Needed: a catch in the fuselage of a foam model airplane that holds the rear of its lift-off canopy.

The canopy carries a downward blade, 2.2 mm thick and 8.6 mm long fore and aft. Heights are from the catch's underside. The blade's end is at 9 mm and 1.2 mm thick. It widens to a bead 3.6 mm across between 12.2 and 12.9 mm, then returns at 45° to 2.2 mm at 13.6 mm.

The fuselage is two foam shells that are glued together on the centre plane, through the middle of the blade. Above 5 mm the foam leaves a well 10 mm wide. Below that the shells can be shaped round your part. The foam should see no more than about 0.15 MPa. The canopy must stay on against 5 N and lift off by hand below 20 N, for the life of the aircraft. Volume is 20,000 a year.

Two jaws must spring apart by 0.6 mm each and come back every time, which suits moulded nylon.

The jaws are 1.2 mm thick and stand on a foot 1.8 mm thick. Their lips leave 2.4 mm for the blade. With 11.8 mm from foot to lip, the strain is 1.5 × 1.2 × 0.6 / 11.8² = 0.8%, low enough for repeated use. The lips have 45° undersides to match the bead, so a straight pull opens them. Above the lips the jaws flare to 4.4 mm at 18 mm height and guide the blade in. They are 6.8 mm across outside, so they can spread within the 10 mm well.

The foot is a flange 24 mm wide, trapped in a slot of both shells. Its overhangs offer about 150 mm², so even 20 N presses the foam with only 0.13 MPa. The whole shape is one profile, 9 mm long, drawn from the mould fore and aft; the lips are therefore no undercuts.

CAD program (CadQuery, mm):

```python
"""Canopy catch. Two spring jaws on a flange, which close over the peg's bead with backs of 45 degrees. Y is the height above the underside; Z runs along the fuselage."""

import math

import cadquery as cq

GLUE = 0.1
CATCH_L = 9
CATCH_W = 6.8
CATCH_H = 18
CATCH_JAW = 1.2
CATCH_FLANGE, CATCH_FLANGE_T = 24, 1.8  # trapped in a slot of both shells
PEG_T = 2.2
PEG_GRIP = 14
TAPER = 0.5


def outline(points, z=0):
    """A polygon at height z."""
    return cq.Workplane("XY", origin=(0, 0, z)).polyline(points).close()


outer, inner, y, foot = CATCH_W / 2, CATCH_W / 2 - CATCH_JAW, PEG_GRIP, CATCH_FLANGE_T
tip = PEG_T / 2 + GLUE
half = [(CATCH_FLANGE / 2, 0), (CATCH_FLANGE / 2, foot), (outer + 0.3, foot), (outer, foot + 0.3), (outer, CATCH_H), (inner, CATCH_H),
        (tip, y + 0.8), (tip, y - 0.4), (inner, y - 0.4 - inner + tip), (inner, foot + 0.6), (inner - 0.6, foot)]
points = half + [(-a, b) for a, b in half[::-1]]

# the upper half tapers with rounded inner corners, the lower half with sharp ones
upper = outline(points).extrude(CATCH_L / 2, taper=TAPER)
inset = CATCH_L / 2 * math.tan(math.radians(TAPER))
end = outline(points, -CATCH_L / 2).offset2D(-inset, "intersection")
lower = cq.Solid.makeLoft([outline(points).val(), end.val()])

result = upper.union(cq.Workplane(obj=lower))
```
